At a robot's waist, the motor stands beside a hollow reducer so that cables can pass up the middle. This gear turns the reducer's input.

Heights are from the gear's lower face.

- Pinion: module 2, 22 teeth, 24 mm wide, axis 90 mm away. The first stage is 68 to 22.
- Reducer input: 86 mm outside diameter, entering 2 mm, with six M5 threads on a 70 mm circle and a 50 mm bore.
- A fixed 45 mm cable tube passes through the middle.
- Support bearing 55 × 72 × 9 in the roof, from 32 to 41 mm, inner ring tight.
- The gear room is 86 mm in radius.
- Torque up to 50 N m at about 930 rpm, in grease.
- Backlash in the mesh is 0.05 mm, because it shows at the torch.
- 300 a year.

With 68 teeth of module 2 the gear is 140 mm across. It carries 50 / 0.068 = 735 N at the pitch circle. Over a 20 mm face that bends the teeth with about 735 / (20 × 2 × 0.44) = 42 MPa. Wear and accuracy therefore decide, and the steel is 16MnCr5, case-hardened.

Gear and hub are one piece, turned first and then hobbed. Each tooth is thinned by 0.025 mm, half of the mesh's backlash. Hardening distorts the flanks, so they are ground by a supplier with a tooth grinder. Pilot and bearing seat are ground too, so that the teeth run true to both.

A recess 86.02 mm wide and 2 mm deep centres the gear on the reducer's input. The six screws go in from above, beside a 60 mm collar that clears their heads by 0.75 mm. The collar ends in a shoulder at 32 mm, under the 55.015 mm bearing seat. A 50 mm bore leaves 2.5 mm round the cable tube.

The part in FreeCAD (millimetres):

```python
"""Centre gear."""

import math

import FreeCAD as App
import Part
from FreeCAD import Vector


def polar(radius, angle, z=0):
    return Vector(radius * math.cos(math.radians(angle)), radius * math.sin(math.radians(angle)), z)


def circle_of(pcd, count, start=0):
    return [polar(pcd / 2, start + 360 * k / count) for k in range(count)]


CLEAR = {2: 2.4, 3: 3.4, 4: 4.5, 5: 5.5, 6: 6.6, 8: 9, 10: 11, 16: 18}
PILOT_FIT = 0.02  # the recess is this much over the reducer's input
SNUG = 0.015


def turned(outside):
    """A solid body about z from its outside, a list of (diameter, z) with z rising."""
    points = [Vector(d / 2, 0, z) for d, z in outside]
    points = [Vector(0, 0, outside[0][1]), *points, Vector(0, 0, outside[-1][1])]
    profile = Part.Face(Part.makePolygon([*points, points[0]]))
    return profile.revolve(Vector(0, 0, 0), Vector(0, 0, 1), 360)


J1_INPUT_D, J1_INPUT_BORE, J1_INPUT_PATTERN = 86, 50, circle_of(70, 6)
GEAR_MODULE, WHEEL_TEETH, BACKLASH = 2, 68, 0.025
WHEEL_Z, WHEEL_W, WHEEL_PILOT = 286, 20, 2
WHEEL_BEARING, WHEEL_COLLAR = (55, 72, 9), 60  # 6811, on the centre gear's hub and in the gear room's roof
GEAR_ROOM = (273, 318, 86, 78)  # floor and roof, like WHEEL_Z from the underside of the robot's foot; radius about the gear's axis and behind the motor


def involute_wheel(teeth):
    """The section of a spur gear, with a tooth on +x."""
    pitch_r = GEAR_MODULE * teeth / 2
    base, root, tip = pitch_r * math.cos(math.radians(20)), pitch_r - 1.25 * GEAR_MODULE, pitch_r + GEAR_MODULE
    radii = [root + (tip - root) * k / 4 for k in range(5)]

    def roll(r):
        a = math.acos(base / r)
        return math.degrees(math.tan(a) - a)

    def half(r):
        return math.degrees((math.pi * GEAR_MODULE / 2 - BACKLASH) / (2 * pitch_r)) + roll(pitch_r) - roll(r)

    def flank(points):
        curve = Part.BSplineCurve()
        curve.interpolate(points)
        return curve.toShape()

    edges = []
    for k in range(teeth):
        mid = 360 * k / teeth
        edges += [
            flank([polar(r, mid - half(r)) for r in radii]),
            Part.Arc(polar(tip, mid - half(tip)), polar(tip, mid), polar(tip, mid + half(tip))).toShape(),
            flank([polar(r, mid + half(r)) for r in reversed(radii)]),
            Part.Arc(polar(root, mid + half(root)), polar(root, mid + 180 / teeth), polar(root, mid + 360 / teeth - half(root))).toShape(),
        ]
    return Part.Face(Part.Wire(edges))


WHEEL_D = GEAR_MODULE * (WHEEL_TEETH + 2)
WHEEL_SEAT, WHEEL_SHOULDER = WHEEL_BEARING[0] + SNUG, GEAR_ROOM[1] - WHEEL_Z
WHEEL_L = WHEEL_SHOULDER + WHEEL_BEARING[2]
WHEEL_RECESS = J1_INPUT_D + PILOT_FIT

# Toothed rim, its tips chamfered 0.5 by a cone from each side
part = involute_wheel(WHEEL_TEETH).extrude(Vector(0, 0, WHEEL_W))
small, large = WHEEL_D / 2 - 0.5 - 1, WHEEL_D / 2 - 0.5 + WHEEL_W + 1
for r1, r2 in ((small, large), (large, small)):
    cone = Part.makeCone(r1, r2, WHEEL_W + 2, Vector(0, 0, -1))
    cone.rotate(Vector(0, 0, 0), Vector(0, 0, 1), 180 / WHEEL_TEETH)  # seam in a tooth gap
    part = part.common(cone)

# Collar and bearing seat
hub = turned([
    (WHEEL_COLLAR, WHEEL_W / 2),
    (WHEEL_COLLAR, WHEEL_SHOULDER - 0.3),
    (WHEEL_COLLAR - 2 * 0.3, WHEEL_SHOULDER),
    (WHEEL_SEAT, WHEEL_SHOULDER),
    (WHEEL_SEAT, WHEEL_L - 0.6),
    (WHEEL_SEAT - 2 * 0.6, WHEEL_L),
])
part = part.fuse(hub)
collar_foot = [
    e for e in part.Edges
    if isinstance(e.Curve, Part.Circle)
    and abs(e.Curve.Radius - WHEEL_COLLAR / 2) < 1e-3
    and abs(e.Curve.Center.z - WHEEL_W) < 1e-3
]
part = part.makeFillet(0.5, collar_foot)

# Recess for the reducer's input, and the bore
bore = turned([
    (WHEEL_RECESS + 2 * 0.5, 0),
    (WHEEL_RECESS, 0.5),
    (WHEEL_RECESS, WHEEL_PILOT),
    (J1_INPUT_BORE, WHEEL_PILOT),
    (J1_INPUT_BORE, WHEEL_L - 0.5),
    (J1_INPUT_BORE + 2 * 0.5, WHEEL_L),
])
part = part.cut(bore)

# Screw holes
for p in J1_INPUT_PATTERN:
    part = part.cut(Part.makeCylinder(CLEAR[5] / 2, WHEEL_W - WHEEL_PILOT, p + Vector(0, 0, WHEEL_PILOT)))

result = part
Part.show(result)
```
